This frame of a hand-operated label press carries everything else; places are (x, y, z) in mm from the table's middle, rearward, and up from the bench. Two 10 mm cross pins at y/z 218/241 and 230/176.5 hold 30 mm wide hubs and load it with 4.4 kN up-rearward and 4.1 kN down-forward; the table sits at z 120 on M5 screws at x ±83.5, its 24 mm cups at ±35/±23 and their studs reaching z 64; a buffer's M6 stud stands at 0/244/206, a 140 N spring's M4 anchor at 0/−81/22, a guard's M3 screws at ±32/207.5 and 257.5/130, and the base's M4 screws at ±100/−60, ±105/110 and ±62/306, z 6. An M4 earth screw at 99/190/18 and a cable clip's M5 screw at 95/225/30 also go up into it. A 146 × 76 × 3 mm panel centred at 0/−80/69 faces 14° upward on M3 studs at ±64.5/±22 from its middle, a 47.5 × 27.5 mm inlet at 27/291/92 faces 10° upward on M3 screws 20 mm above and below its middle, garments hang behind the table to z 70, and 400 are built yearly.

Two loaded pivots, a level seat and two tilted openings in one hollow shape suit a sand casting, and 400 a year suits its patterns. I use A356 with 6 mm walls and an 8 mm deck, open below so that cores form the inside.

Two cheeks stand 50 mm apart. Bosses on their inner faces reach to 15.25 mm from the middle and guide each 30 mm hub with 0.25 mm a side. Above z 212 the cheeks are solid, around the upper pin. Below that they are hollow, with inner and outer walls that both hold the lower pin.

Behind the deck the casting drops to z 57 through a 24 mm radius, so cloth slides down without catching. The cups pass through 25 mm holes. A 12 mm ledge between the cheeks takes the buffer's stud. The base's screw bosses run out into the walls and widen upward by 1° a side, so the core can form them. Deck, rim, pivot bores and the faces of the bosses that guide the hubs are machined after casting, as sand alone can't hold 0.25 mm a side, and the outside is powder coated.

The part in CadQuery (millimetres):

```python
"""Body."""

import math
import cadquery as cq

UP = (True, True, False)
CLEAR = {3: 3.4, 4: 4.5, 5: 5.5, 6: 6.6}
PITCH = {3: 0.5, 4: 0.7, 5: 0.8, 6: 1}


def turned(point, angle, about=(0, 0)):
    """A point of the side view turned about x, so that the front goes down."""
    y, z, a = point[0] - about[0], point[1] - about[1], math.radians(angle)
    return (about[0] + y * math.cos(a) - z * math.sin(a), about[1] + y * math.sin(a) + z * math.cos(a))


def shifted(point, by, times=1):
    return (point[0] + times * by[0], point[1] + times * by[1])


def pair(x, y=0):
    return [(-x, y), (x, y)]


def corners(x, y, at=(0, 0)):
    return [shifted(p, at) for p in pair(x, -y) + pair(x, y)]


FOOT_H = 3
BASE_T = 3
RIM_Z, SHOULDER_Z, DECK_Z, SILL_Z = FOOT_H + BASE_T, 57, 120, 139
WALL, DECK_T = 6, 8
PLANS = [(RIM_Z, -107.5, 107, 113.5, 99, 324), (SHOULDER_Z, -100.5, 102.5, 109, 94, 319), (DECK_Z, -78, 89, 93, 78, 304)]
WAIST_Y, HIP_Y, REAR_HALF = 120, 270, 40
DECK_END, DIP_Y, DIP_R = 77, 112, 24
EDGE_R = 3  # sand leaves no sharp edges
TOWER_FRONT, TOWER_REAR, CROWN, CROWN_R, BROW, NAPE = 174, 298, (211, 251), 19, 85, -58
TOWER_HALF, TOWER_LEAN, TOWER_R, TOWER_BLEND = 66, 6, 4, 18
SLOT_HALF, SILL_SAG = 25, 3
CHEEK_ROOM_Z, LEDGE_Z = 212, 206  # the cheeks' hollow and the rear wall end here
LEDGE_T, LEDGE_W = 12, 38  # it carries the handle's stop, and leaves a way for the wires on its right
STOP_AT = (0, 244)
STOP_D = 25
LUG_D, LUG_H, LUG_TAP, LUG_REACH = 12, 14, 9, 20
BASE_SCREWS, EARTH_LUG, CLIP_LUG = [(*p, RIM_Z) for p in pair(100, -60) + pair(105, 110) + pair(62, 306)], (99, 190, 18), (95, 225, 30)
POST_AT = (0, -81, 22)
ANCHOR_TAP = 10
GUARD_AT = (0, 232.5, 130)
GUARD_SCREWS = corners(32, 25)
GUARD_LUGS = [(*shifted(p, GUARD_AT), GUARD_AT[2]) for p in GUARD_SCREWS]
PANEL_LEAN, PANEL_W, PANEL_H, PANEL_R, PANEL_T = 14, 146, 76, 2, 3
RECESS_DEPTH, RECESS_FLARE = 24, (7, 5, 12)  # the recess opens sideways, upward and downward
PANEL = cq.Plane(origin=(0, -80, 69), xDir=(1, 0, 0), normal=(0, *turned((-1, 0), -PANEL_LEAN)))  # the fascia's face
PANEL_OPENING, PANEL_STUDS, PANEL_PLAY = (116, 60), corners(64.5, 22), 1.5  # the fascia's nuts are inside
INLET_LEAN = 10
INLET = cq.Plane(origin=(27, 291, 92), xDir=(0, *turned((0, 1), INLET_LEAN)), normal=(0, *turned((1, 0), INLET_LEAN)))
INLET_CUT, INLET_SEAT, INLET_SCREWS = (27.5, 47.5), (54, 56), pair(20)  # IEC 60320 C14 inlet with fuse and switch
CUPS = corners(35, 23)
CUP_D = 24
TABLE_SCREWS = pair(83.5)
HANDLE_AT, LEVER_AT = (218, 241), (230, 176.5)
PIN_D = 10
HUB_D = 26
HUB_W = 30
END_PLAY = 0.25


def slope(a, b):
    return math.degrees(math.atan2(b[1] - a[1], b[0] - a[0]))


CLIP_TAP = 10


def tapped(solid, d, depth, places):
    """Blind tapped holes that go up from the places."""
    core = cq.Workplane().pushPoints(places).cylinder(depth + 2 * PITCH[d], (d - PITCH[d]) / 2, centered=UP)
    thread = cq.Workplane().pushPoints(places).cylinder(depth, d / 2, centered=UP)
    return solid.cut(thread).cut(core)


def rounded(w, h, r):
    return cq.Sketch().rect(w, h).vertices().fillet(r).reset()


def creases(solid, above):
    """The edges above a height at which two faces meet at an angle."""
    def angle(edge):
        a, b = (f.normalAt(edge.positionAt(0.5)) for f in edge.ancestors(solid, "Face").Faces())
        return math.degrees(a.getAngle(b))
    return [e for e in solid.Edges() if e.BoundingBox().zmax > above and angle(e) > 10]


def plan(z, front, nose, waist, hip, rear, inset=0):
    points = [(nose - inset, front + inset), (waist - inset, WAIST_Y), (hip - inset, HIP_Y - inset / 3), (REAR_HALF, rear - inset)]
    side = cq.Edge.makeSpline(
        [cq.Vector(x, y, z) for x, y in points],
        tangents=[cq.Vector(1.3 * (waist - nose), WAIST_Y - front, 0), cq.Vector(-1, 0, 0)],
    )
    ends = [cq.Edge.makeLine(cq.Vector(x, y, z), cq.Vector(-x, y, z)) for x, y in (points[-1], points[0])]
    return cq.Wire.assembleEdges([side, ends[0], side.mirror("YZ"), ends[1]])


def cheek_x(z):
    return TOWER_HALF - (z - SHOULDER_Z) * math.tan(math.radians(TOWER_LEAN))


def tower_side(inset):
    """The tower's side view, drawn out along x."""
    top = (CROWN[0], CROWN[1] + CROWN_R - inset)
    brow, nape = (turned(top, a, CROWN) for a in (BROW, NAPE))
    return (
        cq.Workplane("YZ", origin=(-100, 0, 0))
        .moveTo(*brow)
        .threePointArc(top, nape)
        .tangentArcPoint((TOWER_REAR + 2 - inset, SHOULDER_Z - 20), relative=False)
        .lineTo(TOWER_FRONT - 1 + inset, SHOULDER_Z - 20)
        .close()
        .extrude(200)
    )


def skin(inset):
    """The body's outside, or, set in by the wall, its inside."""
    shoulder, deck = SHOULDER_Z - inset, DECK_Z - (DECK_T if inset else 0)
    dip = (DIP_Y - 0.6 * inset, shoulder)
    side = (
        cq.Workplane("YZ", origin=(-150, 0, 0))
        .polyline([(-150, 0), (350, 0), (350, shoulder), dip, (DECK_END - 0.4 * inset, deck), (-150, deck)])
        .close()
        .extrude(300)
        .edges(cq.selectors.NearestToPointSelector((0, *dip)))
        .fillet(DIP_R + inset)
    )
    skirt = cq.Workplane(obj=cq.Solid.makeLoft([plan(*row, inset) for row in PLANS])).intersect(side)
    skirt = skirt.newObject(creases(skirt.val(), RIM_Z + 1)).fillet(EDGE_R)

    cheeks = (
        cq.Workplane("XZ")
        .polyline([(s * (cheek_x(z) - inset), z) for s, z in ((1, 0), (1, 300), (-1, 300), (-1, 0))])
        .close()
        .extrude(-400)
    )
    tower = tower_side(inset).intersect(cheeks)
    tower = tower.newObject(creases(tower.val(), SHOULDER_Z)).fillet(TOWER_R)

    whole = tower.union(skirt)
    blend = [e for e in creases(whole.val(), shoulder - 1) if e.BoundingBox().zmin > shoulder - 1]
    return whole.newObject(blend).fillet(TOWER_BLEND)


def recess(grow=0):
    sections = []
    for z, (side, up, down) in ((-PANEL_T - grow, (0, 0, 0)), (0, (0, 0, 0)), (RECESS_DEPTH, RECESS_FLARE)):
        section = rounded(PANEL_W + 2 * (PANEL_PLAY + grow + side), PANEL_H + 2 * (PANEL_PLAY + grow) + up + down, PANEL_R + grow)
        sections.append(section.moved(cq.Location(cq.Vector(0, (up - down) / 2, z))))
    return cq.Workplane(PANEL).placeSketch(*sections).loft(ruled=True)


def wall_boss(seat, top, way=None):
    """A D-shaped boss that runs out into the wall and widens upward from its seat."""
    x, y, z = seat
    widening = 2 * (top - z) * math.tan(math.radians(1))
    return (
        cq.Workplane(origin=(LUG_REACH / 2, 0, 0))
        .slot2D(LUG_REACH + LUG_D, LUG_D)
        .workplane(offset=top - z)
        .slot2D(LUG_REACH + LUG_D + widening, LUG_D + widening)
        .loft(ruled=True)
        .rotate((0, 0, 0), (0, 0, 1), way or slope((0, min(y, 200)), (x, y)))
        .translate(seat)
    )


def body_slot():
    """The room between the cheeks."""
    slot = (
        cq.Workplane("XZ", origin=(0, TOWER_FRONT - 4, 0))
        .moveTo(-SLOT_HALF, SILL_Z)
        .threePointArc((0, SILL_Z - SILL_SAG), (SLOT_HALF, SILL_Z))
        .lineTo(SLOT_HALF, 280)
        .lineTo(-SLOT_HALF, 280)
        .close()
        .extrude(TOWER_FRONT - 4 - 300)
    )
    rear_wall = (
        cq.Workplane(origin=(0, CROWN[0] + CROWN_R, LEDGE_Z - 100))
        .box(2 * SLOT_HALF, 100, 100, centered=(True, False, False))
        .cut(tower_side(WALL))
    )
    ledge = (
        cq.Workplane(origin=(-SLOT_HALF, STOP_AT[1] - STOP_D / 2, LEDGE_Z - LEDGE_T))
        .box(LEDGE_W, 2 * STOP_D, LEDGE_T, centered=False)
        .edges("|X and <Z")
        .fillet(LEDGE_T - EDGE_R)
    )
    # bosses that guide the hubs
    guides = (
        cq.Workplane("YZ", origin=(HUB_W / 2 + END_PLAY, 0, 0))
        .pushPoints([HANDLE_AT, LEVER_AT])
        .circle(HUB_D / 2)
        .extrude(12)
    )
    return slot.cut(rear_wall).cut(ledge).cut(guides).cut(guides.mirror("YZ"))


def body_room():
    """All that the cores form: the hollow, the slot between the cheeks and the panel's recess."""
    room = (
        skin(WALL)
        .cut(cq.Workplane(origin=(0, 200, CHEEK_ROOM_Z)).box(200, 200, 100, centered=UP))
        # the cheeks' inner walls
        .cut(cq.Workplane(origin=(0, 200, SILL_Z)).box(2 * (SLOT_HALF + WALL), 200, 100, centered=UP))
        # which run down to the guard
        .cut(cq.Workplane(origin=GUARD_AT).pushPoints(pair(SLOT_HALF + WALL / 2)).box(WALL, 200, LUG_H, centered=UP))
        .cut(recess(WALL))
        .cut(cq.Workplane().pushPoints(GUARD_LUGS).cylinder(LUG_H, LUG_D / 2, centered=UP))
    )
    for p in (*BASE_SCREWS, EARTH_LUG, CLIP_LUG):
        room = room.cut(wall_boss(p, DECK_Z - DECK_T))
    room = room.cut(wall_boss(POST_AT, POST_AT[2] + LUG_H + 1, -90))
    opening = cq.Workplane(PANEL).placeSketch(rounded(*PANEL_OPENING, EDGE_R)).extrude(-PANEL_T - WALL - 1)
    return room.union(body_slot()).union(recess()).union(opening)


body = (
    skin(0)
    .cut(body_room())
    .copyWorkplane(cq.Workplane("YZ", origin=(100, 0, 0)))
    .pushPoints([HANDLE_AT, LEVER_AT])
    .hole(PIN_D)
    .copyWorkplane(cq.Workplane("XY", origin=(0, 0, DECK_Z)))
    .pushPoints(CUPS)
    .hole(CUP_D + 1, DECK_T + 1)
    .copyWorkplane(cq.Workplane("XY", origin=(0, 0, DECK_Z)))
    .pushPoints(TABLE_SCREWS)
    .hole(5, DECK_T + 4)
)
for d, depth, places in ((4, LUG_TAP, [*BASE_SCREWS, EARTH_LUG]), (4, ANCHOR_TAP, [POST_AT]), (5, CLIP_TAP, [CLIP_LUG]), (3, LUG_TAP, GUARD_LUGS)):
    body = tapped(body, d, depth, places)

result = (
    body
    .copyWorkplane(cq.Workplane("XY", origin=(0, 0, LEDGE_Z)))
    .pushPoints([STOP_AT])
    .hole(6, LEDGE_T + 1)
    .copyWorkplane(cq.Workplane(PANEL).workplane(offset=-PANEL_T))
    .pushPoints(PANEL_STUDS)
    .hole(CLEAR[3], WALL + 1)
    .copyWorkplane(cq.Workplane(INLET))
    .pushPoints(INLET_SCREWS)
    .hole(3, WALL + 1)
    .cut(cq.Workplane(INLET).placeSketch(rounded(*INLET_SEAT, 5)).extrude(5))
    .cut(cq.Workplane(INLET).placeSketch(rounded(*INLET_CUT, 2)).extrude(-WALL - 1))
)
```
